Small parts, 10 to 16 mm wide and up to 9 mm high, hop up a spiral track inside a vibrating bowl, and this piece is the repeated quarter turn of that track. About the bowl's axis, the wall that carries it has an inside radius of 190.5 mm, and the pieces before and after it are 2 mm sheet with their inner edge at 165 mm; the track climbs 60 mm a turn, anticlockwise seen from above, so each piece must rise 15 mm over 90° and meet the next without a step. The bowl shakes at 120 Hz with at most 5 kg of parts in it, is wiped clean with water, and takes 420 of these pieces a year.

Every stretch of the spiral has the same radius and pitch, so one quarter ring can repeat, and a single forming set-up serves all 420 pieces. Each is laser cut flat from 304 stainless, which touches the customer's parts and gets wet, then pressed until one end stands 15 mm above the other. That is a slope of about 3°.

The floor runs from a radius of 165 to 190.4 mm. Its 25 mm of width carry the widest part, 16 mm, with room to spare, and 0.1 mm is left at the wall for fit-up before welding.

Only the outer edge is held by the wall, so the sheet must not ring with the drive. As a 25.4 mm cantilever of 2 mm steel it vibrates at about 0.16 x 0.002 / 0.0254² x 5,000 = 2.5 kHz, far above 120 Hz.

At its inner edge the piece stops 0.17 mm short of a full quarter. That gap lets the weld to the next piece reach the root, and the seam is dressed flush.

CAD program (CadQuery, mm):

```python
"""Track sector."""

from math import cos, degrees, radians, sin
import cadquery as cq

SEAM = 0.1
ROOT_GAP = 0.17
BOWL_R = 190.5
TRACK_R = 165
TRACK_T = 2
TRACK_PITCH = 60
SECTOR = 90


def polar(radius, angle):
    return radius * cos(radians(angle)), radius * sin(radians(angle))


def spiral(start, end, section):
    """Sections for a loft round the bowl's axis; section(angle) gives the corners as (radius, height)."""
    steps = max(round((end - start) / 4), 3)
    angles = [start + (end - start) * k / steps for k in range(steps + 1)]
    return [
        cq.Wire.makePolygon([cq.Vector(*polar(r, angle), z) for r, z in section(angle)], close=True)
        for angle in angles
    ]


def short_of(angle, radius):
    """Where a length of track ends that butts on the next one at angle."""
    return angle - degrees(ROOT_GAP / radius)


def strip(inner, outer, low, high):
    return [(inner, low), (outer, low), (outer, high), (inner, high)]


def track_section(angle):
    rise = TRACK_PITCH * angle / 360
    return strip(TRACK_R, BOWL_R - SEAM, rise, rise + TRACK_T)


track = cq.Solid.makeLoft(spiral(0, short_of(SECTOR, TRACK_R), track_section))

result = cq.Workplane(obj=track)
```
